An equipment bay on a field robot has a removable roof of 1.5 mm aluminium, and this part is the seat it screws down to. Take x forward and y from the centreline. The bay's inner faces are at x -247 and 176 and at y ±210. Legs fill the corners outside y ±170, behind x -122 and ahead of x 96. All these neighbours are welded aluminium. The legs run on up to a deck, so the roof slides out backward between them, and is 338 mm wide over its whole length.

A computer 176 mm long over its ears, 120 mm wide and 62 mm high must come out through the seat, and a hand must reach the boxes beside it. The roof takes M5 screws from above, with no access to nuts. Its seal is foam 7 mm wide, squeezed to 1 mm on washers of 10 mm outside diameter. Rain falls on it. Forty a year.

The seat should be as open as the seal allows. It is a 3 mm 5052 plate, laser-cut to fit round the legs, welded in and powder-coated with the bay. The opening is 363 × 322 mm, which leaves 9 mm beside the legs, and 8 mm under the roof's edge all along: enough for the 7 mm foam, but not for a screw.

So six tabs of 13 mm radius stand into the opening, three a side. Each has room for the foam to pass round a washer, since 13 less 7 leaves 6 mm and the washer's radius is 5. Between opposite tabs 298 mm stays clear for computer and hand. Six more screws go in the wider front and rear margins.

All twelve holes are 6.4 mm, for M5 nuts pressed in from below. They can't turn or drop into the electronics. But they are open below and stand outside the foam, so every screw goes in with medium thread-locker, which keeps rain from following the thread into the bay. It is renewed each time the roof has been off.

The part in FreeCAD (millimetres):

```python
"""Roof frame."""

import math
import FreeCAD as App
import Part
from FreeCAD import Vector

HULL_W = 424
HULL_TOP = 341
LID_BACK = -298.5
SKIN_T = 2
PLATE_T = 3
PEDESTAL_FOOT = HULL_TOP + 2
ROOF_Z = 453
DECK_Z = 559
RAIL_T = 10
LEG_TOP = DECK_Z - RAIL_T
LEG_BACK_TOP, WINDOW_BACK, WINDOW_FRONT, LEG_FRONT, LEG_Y = -204, -122, 96, 176, 170
ROOF_OPENING = (-215, 148, 161)
ROOF_TAB = 13
ROOF_TABS = [(x, y) for x in (-132, -28, 77) for y in (-162, 162)]
ROOF_SCREWS = ROOF_TABS + [(x, y) for x in (-230, 163) for y in (-125, 0, 125)]
CLINCH = {3: (4.2, 6.3, 1.5), 4: (5.4, 7.9, 2), 5: (6.4, 8.7, 2)}  # self-clinching nuts: hole, body, height


BACK_LEAN = (LEG_BACK_TOP - LID_BACK) / (LEG_TOP - PEDESTAL_FOOT)
PEDESTAL_IN = HULL_W / 2 - SKIN_T


def back_x(z, depth=0):
    """x of the bay's leaning back wall at a height, or at a depth behind its outer face."""
    return LID_BACK + (z - PEDESTAL_FOOT) * BACK_LEAN + depth * math.hypot(1, BACK_LEAN)


def cylinders(points, r):
    """Upright cylinders through the plate's thickness."""
    return [Part.makeCylinder(r, PLATE_T, Vector(x, y, -PLATE_T)) for x, y in points]


def roof_opening():
    """The way into the computer bay; tabs stand into it round the side screws."""
    back, front, half = ROOF_OPENING
    opening = Part.makeBox(front - back, 2 * half, PLATE_T, Vector(back, -half, -PLATE_T))
    corners = [e for e in opening.Edges if abs(e.Length - PLATE_T) < 1e-6]
    return opening.makeFillet(6, corners).cut(cylinders(ROOF_TABS, ROOF_TAB))


half = [(back_x(ROOF_Z - SKIN_T, SKIN_T), LEG_Y), (WINDOW_BACK, LEG_Y), (WINDOW_BACK, PEDESTAL_IN), (WINDOW_FRONT, PEDESTAL_IN), (WINDOW_FRONT, LEG_Y), (LEG_FRONT, LEG_Y)]
points = [Vector(x, y, 0) for x, y in half + [(x, -y) for x, y in half[::-1]]]
frame = Part.Face(Part.makePolygon(points + points[:1])).extrude(Vector(0, 0, -PLATE_T))
frame = frame.cut(roof_opening())
frame = frame.cut(cylinders(ROOF_SCREWS, CLINCH[5][0] / 2))

result = frame
Part.show(result)
```
